- Holds and shields the rear lidar of an indoor robot.
- Datum: the wall's outer face, on the centre line, level with the lidar's underside.
- Lidar: base 56 wide, 42 deep, 24 high; above it a head 40 across and 18 high, which must see out to the rear and sides. Two M3 threads in its underside, 18 to either side of its centre.
- Wall: steel sheet with M4 nuts at 31 high, 20 to either side, and at 64 high on the centre line. Below 20 high the wall belongs to another unit; don't fix to it.
- Leads leave the wall 9 high, through a grommet whose rim is 14.4 across and stands 1.8 proud of the wall.
- Room: 50 out from the wall, from 20 below to 74 above.
- If the robot backs into something, up to 420 N pushes on this part.
- Yearly need: 200.

This is a small bracket with a shelf, a visor and side cheeks, and only 200 are needed a year. Printing it in PA12 avoids a mould and allows the undercut between shelf and visor. It is painted afterwards.

The 3 mm back wall lies flat on the robot. A 4 mm shelf carries the lidar, screwed from below through 3.4 holes. The visor is 12 thick and starts 1 mm over the head. Shelf and visor end 47 from the wall, 2 beyond the lidar's own face; the room allows 50. Level with that face, at 45, they wouldn't shield it: its base also touches the back wall, so it would take a share of any push. At 47, anything taller than the 43 between them pushes on the part and not on the lidar.

The push goes straight into the wall. At worst a low obstacle meets the shelf alone: 420 N over the 225 mm² beside its screw holes is 1.9 MPa, far below the 40 MPa or more that PA12 bears.

Cheeks 3 thick join shelf and wall, and end at the top of the base, 24 high, so the head sees over them. The two lower screws sit above the base and behind the head. The third has its own tab above the visor. A 16 mm hole takes in the grommet's rim.

The part in FreeCAD (millimetres):

```python
"""Lidar mount. The brief's datum lies at x = 0, y = 310, z = 421; +y points out from the wall, and the robot's front is toward -y."""

import FreeCAD as App
import Part
from FreeCAD import Vector

SIDES = (1, -1)
DOWN = Vector(0, 0, -1)
ASTERN = Vector(0, 1, 0)
CLEAR = {3: 3.4, 4: 4.5, 5: 5.5, 6: 6.6, 8: 9}  # clearance holes
TAIL = 355
REAR = 310
LIDAR_BASE = (56, 42, 24)
LIDAR_HEAD = (40, 18)
LIDAR_HOLES = 18
REAR_LIDAR_Z = 421
LIDAR_GUARD = 2  # shelf and visor reach this far beyond the lidar's face, so that a push meets them first
GROMMET_ROOM = 16
REAR_LIDAR_Y, REAR_LIDAR_LEAD_Z = TAIL - LIDAR_BASE[1] / 2, REAR_LIDAR_Z + 9


def pair(x, y, z):
    """A place on the right and its mirror on the left."""
    return [Vector(s * x, y, z) for s in SIDES]


def holes(piece, places, way, d, depth=12):
    """Holes into the piece, along the shanks of the screws at these places, whose heads point along way."""
    return piece.cut([Part.makeCylinder(d / 2, depth, place, way * -1) for place in places])


REAR_LIDAR_SCREWS = pair(LIDAR_HOLES, REAR_LIDAR_Y, REAR_LIDAR_Z - 4)
MOUNT_SCREWS = [*pair(20, REAR + 3, 452), Vector(0, REAR + 3, 485)]

half, low, visor = LIDAR_BASE[0] / 2 + 3.5, REAR_LIDAR_Z - 4, REAR_LIDAR_Z + LIDAR_BASE[2] + LIDAR_HEAD[1] + 1
front, top = TAIL + LIDAR_GUARD, visor + 12

mount = Part.makeBox(2 * half, front - REAR, top - low, Vector(-half, REAR, low))
corners = [e for e in mount.Edges
           if abs(e.CenterOfMass.y - front) < 0.01 and abs(abs(e.CenterOfMass.x) - half) < 0.01]
mount = mount.makeFillet(8, corners)
rim = [e for e in mount.Edges if abs(e.CenterOfMass.z - top) < 0.01 and e.CenterOfMass.y > REAR + 1]
mount = mount.makeFillet(2, rim)
mount = mount.cut(Part.makeBox(80, 80, visor - REAR_LIDAR_Z, Vector(-40, REAR + 3, REAR_LIDAR_Z)))

# cheeks that carry a knock to the screws
cheeks = [Part.makeBox(3, TAIL - REAR - 8, LIDAR_BASE[2], Vector(s * (half - 1.5) - 1.5, REAR, REAR_LIDAR_Z))
          for s in SIDES]

# the tab for the upper screw
tab_top = MOUNT_SCREWS[2].z + 7
tab = Part.makeBox(16, 3, tab_top - visor, Vector(-8, REAR, visor))
tab = tab.makeFillet(7, [e for e in tab.Edges
                         if abs(e.CenterOfMass.z - tab_top) < 0.01 and abs(abs(e.CenterOfMass.x) - 8) < 0.01])

mount = mount.multiFuse([*cheeks, tab]).removeSplitter()
mount = holes(mount, MOUNT_SCREWS, ASTERN, CLEAR[4])
mount = holes(mount, REAR_LIDAR_SCREWS, DOWN, CLEAR[3])
mount = holes(mount, [Vector(0, REAR + 3, REAR_LIDAR_LEAD_Z)], ASTERN, GROMMET_ROOM)

result = mount
Part.show(result)
```
